The power receptacle of a servo motor needs a raised, sealed base on top of the housing, with room inside to solder its wires. Heights are from the housing's top face.

- Receptacle: flange 38 mm square, four M3 holes on a 31 mm square, a tail 26 mm across, solder cups 9 mm below the flange. It is sealed by an O-ring 29 x 1.5 mm. Its shell is painted, but bare under the flange.
- Housing: flat for 40 mm across, with M3 threads on the same 31 mm square. It is painted, but has bare patches at the square's four corners. The threads go right through its wall, so thread lock must seal the screws. Three phase leads, 2 mm thick, come up through a grommet 14 mm across, centred 9.5 mm behind the square's middle and 1.5 mm to one side, and an earth lead starts from a lug beside them. Each needs a spare loop, so that it can be soldered with the receptacle lifted.
- A nitrile gasket 1.5 mm thick lies underneath and should be squeezed by a fifth.

The receptacle's flange may sit up to 40 mm high. Its shell must be earthed to the housing through this part. IP65; 20,000 a year.

Because the part must conduct as well as seal, it is metal: A380, die-cast with all its holes.

It is 42 mm square, just larger than the receptacle, and puts the flange 26 mm above the housing. The 35 mm wide room inside takes the spare loops of wire. Its corners are left solid as bosses for the screws, which run through receptacle and block into the housing, so one set holds both.

Four corner feet 1.2 mm high stop the gasket's squeeze at a fifth of its thickness. Feet and top seat are milled and kept free of paint, and so carry the earth.

The screw holes taper from both ends to 3.6 mm in the middle, so the die's two halves form them without drilling. The top has a 27 mm opening for the tail, in a recess 32 mm across and 1.15 mm deep that squeezes the O-ring by 23%.

The part in FreeCAD (millimetres):

```python
"""Connector block. Feet and seat are milled and left bare of paint: screwed down, they earth the block and the receptacle to the housing.

Z = 0 is the underside between the feet, 1.2 mm above the housing's top face.
"""

import math
import FreeCAD as App
import Part
from FreeCAD import Vector

DRAFT_OUT = 1
DRAFT_IN = 2.5
GROOVE_DEPTH = 1.15
BLOCK_W = 42
BLOCK_H = 23.5
BLOCK_CORNER = 2.5
BLOCK_SEAT_H = 1.3
BLOCK_POCKET, BLOCK_POCKET_CORNER, BLOCK_ROOF, BLOCK_OPENING, BLOCK_HOLE, BLOCK_HOLE_MOUTH = 35, 11, 3, 27, 3.6, 4.7
BLOCK_FOOT = 1.2
BLOCK_RING_D = 32
BLOCK_STOCK = 0.4
BLOCK_TOP = BLOCK_H + BLOCK_SEAT_H
SOCKET_W = 38
SOCKET_HOLES = 31
SOCKET_SCREWS = [(x * SOCKET_HOLES / 2, y * SOCKET_HOLES / 2) for x, y in ((-1, -1), (1, -1), (1, 1), (-1, 1))]


def outline(corners, z, inset=0):
    """Wire at height z along a convex polygon of (x, y, radius) corners, moved inwards by inset."""
    points = [Vector(x, y, z) for x, y, _ in corners]
    arcs = []
    for i, (_, _, radius) in enumerate(corners):
        p = points[i]
        u = (points[i - 1] - p).normalize()
        v = (points[(i + 1) % len(points)] - p).normalize()
        inwards = (u + v).normalize()
        half = u.getAngle(v) / 2
        p = p + inwards * (inset / math.sin(half))
        r = max(radius - inset, 0)
        t = r / math.tan(half)
        arcs.append((p + u * t, p + inwards * (r / math.sin(half) - r), p + v * t, r))
    edges = []
    for i, (start, middle, end, r) in enumerate(arcs):
        edges.append(Part.LineSegment(arcs[i - 1][2], start).toShape())
        if r > 0:
            edges.append(Part.Arc(start, middle, end).toShape())
    return Part.Wire(edges)


def drafted(corners, z, height, taper):
    """Solid from the outline at z, narrowing by the taper angle over the height (negative: downwards)."""
    inset = abs(height) * math.tan(math.radians(taper))
    return Part.makeLoft([outline(corners, z), outline(corners, z + height, inset)], True, True)


def rounded_square(width, radius):
    h = width / 2
    return [(h, -h, radius), (h, h, radius), (-h, h, radius), (-h, -h, radius)]


def fillet_top(shape, z, radius):
    return shape.makeFillet(radius, [e for e in shape.Edges if e.CenterOfMass.z > z - 0.01])


def block_mouth():
    h = BLOCK_POCKET / 2
    k = h - BLOCK_POCKET_CORNER
    corners = [(h, -k), (h, k), (k, h), (-k, h), (-h, k), (-h, -k), (-k, -h), (k, -h)]
    return [(x, y, 3) for x, y in corners]


def block_feet():
    """The block's feet are its four corners beyond a square which runs through the screws."""
    h = BLOCK_W / 2
    k = SOCKET_HOLES - h
    foot = drafted([(h, k, 0), (h, h, BLOCK_CORNER), (k, h, 0)], 0, -BLOCK_FOOT - BLOCK_STOCK, 2 * DRAFT_IN)
    return [foot.rotated(Vector(0, 0, 0), Vector(0, 0, 1), angle) for angle in (0, 90, 180, 270)]


def block_room():
    """The room that the die's core forms in the block: a pocket with four bosses, the opening, and the lower half of each hole."""
    under = BLOCK_FOOT + BLOCK_STOCK
    roof = BLOCK_H - BLOCK_ROOF
    room = fillet_top(drafted(block_mouth(), 0, roof, DRAFT_IN), roof, 1)
    opening = Part.makeCone(BLOCK_OPENING / 2 + 0.3, BLOCK_OPENING / 2, BLOCK_ROOF + BLOCK_SEAT_H - GROOVE_DEPTH + BLOCK_STOCK, Vector(0, 0, roof))
    holes = [Part.makeCone(BLOCK_HOLE_MOUTH / 2, BLOCK_HOLE / 2, BLOCK_H / 2 + under, Vector(x, y, -under)) for x, y in SOCKET_SCREWS]
    return room.multiFuse([opening] + holes)


def connector_block_casting():
    top = BLOCK_TOP + BLOCK_STOCK
    casting = drafted(rounded_square(BLOCK_W, BLOCK_CORNER), 0, BLOCK_H, DRAFT_OUT)
    casting = fillet_top(casting, BLOCK_H, 0.8)
    # the receptacle's seat, with the cored recess for its O-ring
    seat = drafted(rounded_square(SOCKET_W + 0.5, 3), BLOCK_H, top - BLOCK_H, 2 * DRAFT_IN)
    casting = casting.multiFuse(block_feet() + [seat]).removeSplitter()
    casting = casting.cut(Part.makeCone(BLOCK_RING_D / 2 - BLOCK_STOCK - 0.1, BLOCK_RING_D / 2 - BLOCK_STOCK + 0.1, GROOVE_DEPTH, Vector(0, 0, top - GROOVE_DEPTH)))
    casting = casting.cut(block_room())
    for x, y in SOCKET_SCREWS:
        casting = casting.cut(Part.makeCone(BLOCK_HOLE / 2, BLOCK_HOLE_MOUTH / 2, top - BLOCK_H / 2, Vector(x, y, BLOCK_H / 2)))
    return casting


# feet and seat milled to height
milled = Part.makeBox(2 * BLOCK_W, 2 * BLOCK_W, BLOCK_FOOT + BLOCK_TOP, Vector(-BLOCK_W, -BLOCK_W, -BLOCK_FOOT))
block = connector_block_casting().common(milled)
block = block.cut(Part.makeCylinder(BLOCK_RING_D / 2, GROOVE_DEPTH, Vector(0, 0, BLOCK_TOP - GROOVE_DEPTH)))

result = block.removeSplitter()
Part.show(result)
```
